A pool cleaner's pump has one propeller on an upright motor shaft. It draws water through the filters and throws it out of the top; the jet's reaction presses the machine onto floor and walls.

Datum: the shaft's upper end.

- Shaft: 8 mm across, with a flat 3 mm from its axis along the last 18.5 mm. The end has a right-hand M4 thread.
- The motor's seal housing ends 21 mm below the datum, and a fixed grille begins 13 mm above it.
- Duct: 76 mm bore.
- Speed 2,800 rpm, torque 0.27 N m.
- Flow upward: at least 16 m³/h. Expect slip of 35 to 40 %.
- The propeller must not loosen itself, and must come off with a screwdriver.
- Water with some sand.
- 20,000 a year, from a mould without slides.

Pitch settles the flow. With 44 mm at 2,800 rpm the water would advance at 2.05 m/s without slip. Through the 41 cm² between hub and tips that is 30 m³/h, or about 19 m³/h at 37 % slip, which leaves some reserve.

There are three blades, each covering 90° of the circle. Seen along the shaft they leave gaps and never overlap, so the blades let two mould halves part along their edges without slides. On the hub the parting line climbs with each blade and falls again in the gap to the next. A hub that only narrowed upward, from 15 to 14.4 mm, would catch the lower half beneath the blades by up to 0.2 mm a side. So the hub narrows upward only above that line; below it, it narrows downward by 0.6° a side, to 14.2 mm at its foot. This leaves a step of up to 0.33 mm along the line. The blades hide it, except in the gaps, where it lies between the two halves and holds neither.

The tips reach a radius of 37 mm, about 1 mm from the duct. Measured along the shaft, the blades are 2.4 mm thick in the middle and 1 mm at their edges; square to their faces, that leaves about 1.7 mm and 0.7 mm at the hub, where they are steepest. Glass-filled PBT keeps them stiff in water.

The hub is 14.2 to 14.9 mm across and 20 mm long. A flat in its bore takes the torque, and an M4 screw clamps it on the shaft's end. The helix is left-handed, so the water's drag tightens the screw.

CAD program (CadQuery, mm):

```python
"""Propeller, z up. The shaft's upper end, the brief's datum, is at z = 231.5."""

import math
import cadquery as cq

CORE_DRAFT = 0.6  # degrees, in the bore and on the hub below the parting line
CLEAR = 4.3
DUCT_D = 76
PUMP_SHAFT = 8
PUMP_END = 231.5
HUB_H, BLADES, BLADE_SPAN, BLADE_PITCH = 213.5, 3, 90, 44  # 19 m3/h at 37 % slip, and 10 N of thrust


def tan(degrees):
    return math.tan(math.radians(degrees))


def turned(*profile):
    """A profile (radius, z) turned about z."""
    return cq.Workplane("XZ").polyline(profile).close().revolve(360, (0, 0, 0), (0, 1, 0))


def peg(d, z0, z1, draft=CORE_DRAFT):
    """A round boss or bore, d across at z0 and narrowing toward z1."""
    return turned((0, z0), (d / 2, z0), (d / 2 - abs(z1 - z0) * tan(draft), z1), (0, z1))


def about_z(angle):
    return cq.Location((0, 0, 0), (0, 0, 1), angle)


def blade_section(angle, low, high, r0=6.5, r1=DUCT_D / 2 - 1):
    """A radial section between two heights over the blade's helix, which is left-handed, so that the drag tightens the screw."""
    z = HUB_H + 3 + BLADE_PITCH * angle / 360
    points = [(r0, 0, z + low), (r1, 0, z + low), (r1, 0, z + high), (r0, 0, z + high)]
    return cq.Wire.makePolygon(points, close=True).moved(about_z(-angle))


def below_parting():
    """The hub's surroundings below the mould's parting line, from the middle of one blade over the gap to the middle of the next."""
    half, following = BLADE_SPAN / 2, about_z(-360 / BLADES)
    section = lambda angle: blade_section(angle, -15, 0, 6, 9)
    sections = [section(half), section(BLADE_SPAN), section(0).moved(following), section(half).moved(following)]
    return cq.Workplane(obj=cq.Solid.makeLoft(sections, True))


def around(shape):
    """The shape once for each blade."""
    return cq.Workplane("XY").polarArray(0, 0, 360, BLADES).eachpoint(lambda loc: shape.moved(loc))


rows = [(0, 0.5, 32), (0.12, 0.9, 35.6), (0.3, 1.15, 36.8), (0.5, 1.2, 37), (0.7, 1.1, 36.8), (0.88, 0.85, 35.8), (1, 0.5, 33)]  # share of the span, half thickness, tip radius

hub = turned((0, HUB_H), (7.5, HUB_H), (7.2, PUMP_END + 2), (0, PUMP_END + 2)).faces(">Z").edges().fillet(0.5)
lower = below_parting().cut(peg(14.5, HUB_H + 15, HUB_H - 15))  # here the hub narrows downward, to leave the lower half
blade = cq.Solid.makeLoft([blade_section(f * BLADE_SPAN, -t, t, r1=r) for f, t, r in rows])

flat = (
    cq.Workplane("XZ")
    .polyline([(3.22, HUB_H), (9, HUB_H), (9, PUMP_END), (3.03, PUMP_END)])
    .close()
    .extrude(9, both=True)
)
bore = peg(PUMP_SHAFT + 0.4, HUB_H, PUMP_END).cut(flat)

propeller = (
    hub.cut(around(lower.val()))
    .union(around(blade))
    .cut(bore)
    .cut(peg(CLEAR, PUMP_END, PUMP_END + 3, 0))
)

result = propeller
```
